A warehouse vehicle stands on swivel casters. Each is bolted under a steel arm that is a 12 mm plate standing on edge. This part joins the two.

- Caster, from its swivel axis: flat top of 70 x 70 mm with M8 threads on a 52 mm square. Screws come from above, with heads of 13 mm.
- Front arms: the plate's middle runs through the swivel axis.
- Rear arms: the plate's middle passes 18 mm to one side of it.
- One part must serve both places. It is joined to the arm for good; the caster must come off.
- Load: up to 2,500 N upward at the wheel, which trails 22 mm from the swivel axis in any direction.
- 6,000 a year.

One square plate of S355, 80 x 80 x 10 mm, serves front and rear because it can be welded on in two positions. At the front it sits square, with the arm midway between the screws. At the rear, screws on a square pattern would lie at 26 mm from the axis, and their heads would run into the arm, which covers 12 to 24 mm. Turned by 45 degrees, the screws lie at 0 and 36.8 mm, and the arm passes between the heads with over 5 mm on each side.

The worst load is at the rear with the wheel trailing away from the arm. At the arm's near face the lever is 12 + 22 = 34 mm and the pad is 89 mm wide: 2,500 × 34 / (89 × 10² / 6) = 57 MPa, against a yield of 355. The four 9 mm holes clear the M8 screws. Laser cutting finishes the whole outline, with corners of R8.

The model, in CadQuery:

```python
"""Caster pad."""

import cadquery as cq

CLEAR = {3: 3.4, 4: 4.5, 5: 5.5, 6: 6.6, 8: 9}
CASTER_HOLES = 52
CASTER_PAD_W = 80
CASTER_PAD_T = 10


def corners(x, y):
    return [(x, y), (-x, y), (x, -y), (-x, -y)]


CASTER_SCREWS = corners(CASTER_HOLES / 2, CASTER_HOLES / 2)

result = (
    cq.Workplane("XY")
    .rect(CASTER_PAD_W, CASTER_PAD_W)
    .extrude(CASTER_PAD_T)
    .edges("|Z")
    .fillet(8)
    .faces(">Z")
    .workplane(origin=(0, 0, CASTER_PAD_T))
    .pushPoints(CASTER_SCREWS)
    .hole(CLEAR[8])
)
```
